Grass must reach a mower's blade from all sides, and shoes must not. This ring surrounds the blade and moves with it. Datum: blade axis; z = 0 at the blade's lower face.

- Blade: 250 mm circle, 1.9 mm thick, 3,000 rpm.
- It hangs from a metal disc, 224 mm across and 2.3 mm thick, with its underside at z 23.1. Eight 4.2 mm screws come from above on a 210 mm circle, the first at 22.5°.
- The ring must reach at least 3 mm below the blade all round, but not below z −8.
- Openings at blade height: 6 mm wide at most.
- Running clearance to the blade: at least 5 mm.
- Outer radius: 140 mm at most.
- 140 N inward from the front at z 7.
- Stones, wet clippings, sun.
- 3,000 a year.

I make the ring a skirt that ends in 90 teeth. The gaps are about 4.5 mm wide at the tips, so blades of grass enter and a shoe does not. They run from the tips up to z 7, above the blade, so grass passes through at blade height and is cut just inside the skirt.

The tips lie at z −6 in front and rise to −3.5 toward the tail. The skirt's outer radius is 135 mm. Inside it leaves about 6.5 mm to the blade's tip.

Glass-filled polypropylene is chosen for its stiffness, to keep that clearance under the 140 N, which is still to be tested; it also sheds wet clippings. It is injection moulded, and the core forms the gaps, which taper by 2° a side for release. Eight bosses take the screws and end 8.7 mm above the blade's upper face. A 2 mm lip round the disc's edge centres the ring, with 0.8 mm of room for the moulding's scatter.

The part in build123d (millimetres):

```python
"""Blade comb, about the blade's axis, with the tail toward +x. The blade's lower face, z = 0 in the brief, is at z = 75 here.

A lip places it on the metal disc (the shield), with room for the moulding's scatter.
"""

import math
from build123d import *

CUT = Mode.SUBTRACT
WALL = 2.8
DRAFT, PIN_DRAFT = 1, 0.55
PILOT = 3.5
BOSS = 8.6


def polar(radius, count, start=0, centre=(0, 0)):
    turns = [math.radians(start + 360 * k / count) for k in range(count)]
    return [(centre[0] + radius * math.cos(t), centre[1] + radius * math.sin(t)) for t in turns]


COMB_R, COMB_BORE, COMB_TEETH, COMB_SHOULDER = 135, 98, 90, 90
COMB_ROOT, COMB_FOOT, COMB_TAIL = 82, 69, 71.5  # the teeth reach 3.5 or more under the blade
CUP_Z = 102
CUP_FOOT = CUP_Z - 1.6
SHIELD_D = 224
SHIELD_T = 2.28
COMB_SCREWS = polar(105, 8, 22.5)
SHIELD_Z = CUP_FOOT - SHIELD_T


def rect(u0, u1, v0, v1, r=0):
    return [(u0, v0, r), (u1, v0, r), (u1, v1, r), (u0, v1, r)]


def grown(points, grow):
    """Corners (u, v) or (u, v, radius), offset outward."""
    spots = [Vector(*p[:2]) for p in points]
    turn = math.copysign(1, sum(a.cross(b).Z for a, b in zip(spots, spots[1:] + spots[:1])))
    corners = []
    for k, (_, _, *radius) in enumerate(points):
        a, b = (spots[k] - spots[k - 1]).normalized(), (spots[(k + 1) % len(spots)] - spots[k]).normalized()
        tip = spots[k] + (a + b).cross(Vector(0, 0, turn)) * (grow / (1 + a.dot(b)))
        corners.append((tip.X, tip.Y, max(radius[0] + grow * math.copysign(1, turn * a.cross(b).Z), 0.3) if any(radius) else 0))
    return corners


def rounded(corners, at=0):
    """Each corner as one point, or as the start, middle and end of its arc."""
    spots = [Vector(u, v, at) for u, v, _ in corners]
    for k, (tip, (_, _, radius)) in enumerate(zip(spots, corners)):
        a, b = (tip - spots[k - 1]).normalized(), (spots[(k + 1) % len(spots)] - tip).normalized()
        half = math.acos(max(-1, min(a.dot(b), 1))) / 2
        reach = radius * math.tan(half)
        yield [tip - a * reach, tip + (b - a).normalized() * (radius / math.cos(half) - radius), tip + b * reach] if radius else [tip]


def outline(points, at=0, grow=0, plane=Plane.XY):
    """A sketch through corners, at a height over the plane and offset outward by grow."""
    corners, edges = list(rounded(grown(points, grow), at)), []
    for corner, following in zip(corners, corners[1:] + corners[:1]):
        if len(corner) == 3:
            edges.append(Edge.make_three_point_arc(*corner))
        edges.append(Edge.make_line(corner[-1], following[0]))
    return plane * Face(Wire(edges))


def section(points):
    """The sketch of a round piece: corners (radius, z), to revolve about z."""
    return outline(points, plane=Plane.XZ)


def drafted(points, start, end, draft=DRAFT, grow=0, plane=Plane.XY, edge=0):
    """A sketch drawn from one height to another, narrowing on the way; edge rounds its far rim."""
    way = Axis(plane.from_local_coords((0, 0, start)), plane.z_dir * (end - start))
    solid = Solid.extrude(outline(points, start, grow, plane), plane.z_dir * (end - start))
    if draft:
        solid = solid.draft(solid.faces().sort_by(way)[1:-1], Plane(way.position, z_dir=way.direction), draft)
    return solid.fillet(edge, solid.faces().sort_by(way)[-1].edges()) if edge else solid


def peg(spot, d, start, end, draft=0, plane=Plane.XY):
    """A round boss or core pin that is d across at start, and narrows toward end."""
    length = abs(end - start)
    foot = Plane(plane.from_local_coords((*spot[:2], start)), plane.x_dir, plane.z_dir * (end - start))
    return Solid.make_cone(d / 2, d / 2 - length * math.tan(math.radians(draft)), length, foot) if draft else Solid.make_cylinder(d / 2, length, foot)


def pegs(spots, *sizes, **more):
    return [peg(spot, *sizes, **more) for spot in spots]


def cored(spots, d, mouth, floor, plane=Plane.XY):
    """Moulded holes that are d across at their mouths."""
    return pegs(spots, d, mouth, floor, PIN_DRAFT, plane)


def around(shape, count, start=0):
    return [shape.rotate(Axis.Z, start + 360 * k / count) for k in range(count)]


def comb_gaps():
    return around(drafted(rect(COMB_R - 7, COMB_R + 4, -2.3, 2.3), COMB_FOOT - 1, COMB_ROOT, 2), COMB_TEETH)


def comb_trim():
    """The teeth are shorter toward the tail."""
    return drafted([(5, COMB_FOOT - 1), (5, COMB_FOOT), (70, COMB_TAIL), (150, COMB_TAIL), (150, COMB_FOOT - 1)], -150, 150, 0, plane=Plane.XZ)


COMB_BOSS = SHIELD_Z - 12.5

r, lip, top, under = COMB_R, SHIELD_D / 2 + 0.8, SHIELD_Z, SHIELD_Z - WALL
outside = [(COMB_BORE, top), (lip, top), (lip + 0.1, top + 2), (lip + 1.8, top + 2), (lip + 2, top), (r - 0.5, COMB_SHOULDER, 5), (r, COMB_FOOT)]
inside = [(r - 3, COMB_FOOT), (r - 4.1, COMB_SHOULDER - 1.8, 2), (lip + 0.8, under), (COMB_BORE + 0.1, under)]
with BuildPart() as comb:
    revolve(section(outside + inside), Axis.Z)
    add(comb_gaps(), mode=CUT)
    add(comb_trim(), mode=CUT)
    add(pegs(COMB_SCREWS, BOSS, under, COMB_BOSS, 1))
    add(cored(COMB_SCREWS, PILOT, top, COMB_BOSS), mode=CUT)

result = comb.part
```
